Our pool robot floats a little too well, and needs weight low down to stay upright. Provide a weight that pulls down with at least 2 N under water, placed beneath the sealed motor housing.

The housing stands on four chassis bosses, 12 mm across. From the centre of the pattern they lie 28 mm fore and aft and 80 mm to each side. Between bosses and housing feet there is a gap of 2.0 mm, and the weight fills it and is clamped there. A 7 mm spigot passes down through the gap at each boss, and a 6 mm moulding stub hangs at the centre. The spigots locate the housing in the chassis, so the weight must not touch them. Stay within 96 mm fore and aft and 210 mm across. It lies in chlorinated or salt water all its life. We build 30,000 robots a year.

With the thickness set at 2 mm by the gap, only area and density are free. Stainless steel 316 is dense and stands up to pool water without a coating that the clamped feet could rub through.

A plate of 84 x 200 mm has about 32.7 cm³ after its holes. It weighs 0.26 kg, less 0.03 kg for the water it displaces, so it pulls down with 2.2 N. It stays inside the room on all sides.

The four holes are 7.6 mm, which leaves 0.3 mm round each spigot, so the chassis alone locates the housing. A 16 mm hole at the centre clears the stub. The housing's own screws clamp the plate, and it needs no others.

At 30,000 a year a flat plate with five round holes suits a compound die, which blanks and pierces it in one stroke. Corners of 8 mm radius and tumbling leave nothing sharp for the assembler.

CAD program (build123d, mm):

```python
"""Ballast plate. It lies on z = 0, with x fore and aft; the centre of the boss pattern is at x = -22, y = 0."""

from math import atan2, cos, radians, tan
from build123d import *

SIDES = (-1, 1)
BOX_X0 = -70
BOX_X1 = 26
BALLAST_T = 2
BOX_FEET = [(x, s * 80) for x in (-50, 6) for s in SIDES]
SPIGOT_D = 7


def slope(angle):
    return tan(radians(angle))


def outline(corners, grow=0):
    """A face through (x, y, corner radius) points that run anticlockwise, grown outward by grow."""
    points = [Vector(c[0], c[1]) for c in corners]
    bends = []
    for k, corner in enumerate(corners):
        come, go = (points[k] - points[k - 1]).normalized(), (points[(k + 1) % len(points)] - points[k]).normalized()
        turn = atan2(come.cross(go).Z, come.dot(go))
        out = Vector(come.Y + go.Y, -come.X - go.X).normalized()
        tip = points[k] + out * (grow / cos(turn / 2))
        if len(corner) < 3 or not corner[2]:
            bends.append([tip])
            continue
        hand = 1 if turn > 0 else -1
        r = max(corner[2] + hand * grow, 0.3)
        run = r * tan(abs(turn) / 2)
        bends.append([tip - come * run, tip - out * (hand * r * (1 / cos(turn / 2) - 1)), tip + go * run])
    edges = []
    for bend, after in zip(bends, bends[1:] + bends[:1]):
        edges += [Edge.make_three_point_arc(*bend)] if len(bend) == 3 else []
        edges.append(Edge.make_line(bend[-1], after[0]))
    return Face(Wire(edges))


def rect(x0, x1, y0, y1, r=0):
    (x0, x1), (y0, y1) = sorted((x0, x1)), sorted((y0, y1))
    return [(x0, y0, r), (x1, y0, r), (x1, y1, r), (x0, y1, r)]


def between(faces, heights, on=Plane.XY):
    return Solid.make_loft([on.offset(h).location * f.outer_wire() for f, h in zip(faces, heights)], ruled=True)


def pad(corners, z0, z1, draft=0, grow=0, on=Plane.XY, mode=Mode.ADD):
    """An outline extruded from z0 to z1; it narrows toward z1 by its draft."""
    if draft:
        add(between([outline(corners, grow), outline(corners, grow - abs(z1 - z0) * slope(draft))], (z0, z1), on), mode=mode)
    else:
        add(Solid.extrude(on.offset(z0).location * outline(corners, grow), on.z_dir * (z1 - z0)), mode=mode)


BALLAST_PLAN, BALLAST_HOLE, GATE_HOLE = (BOX_X0 + 6, BOX_X1 - 6, -100, 100, 8), SPIGOT_D + 0.6, 16
BOX_GATE = ((BOX_X0 + BOX_X1) / 2, 0)

with BuildPart() as plate:
    pad(rect(*BALLAST_PLAN), 0, BALLAST_T)
    with Locations(*BOX_FEET):
        Hole(BALLAST_HOLE / 2)
    with Locations(BOX_GATE):
        Hole(GATE_HOLE / 2)

result = plate.solid()
```
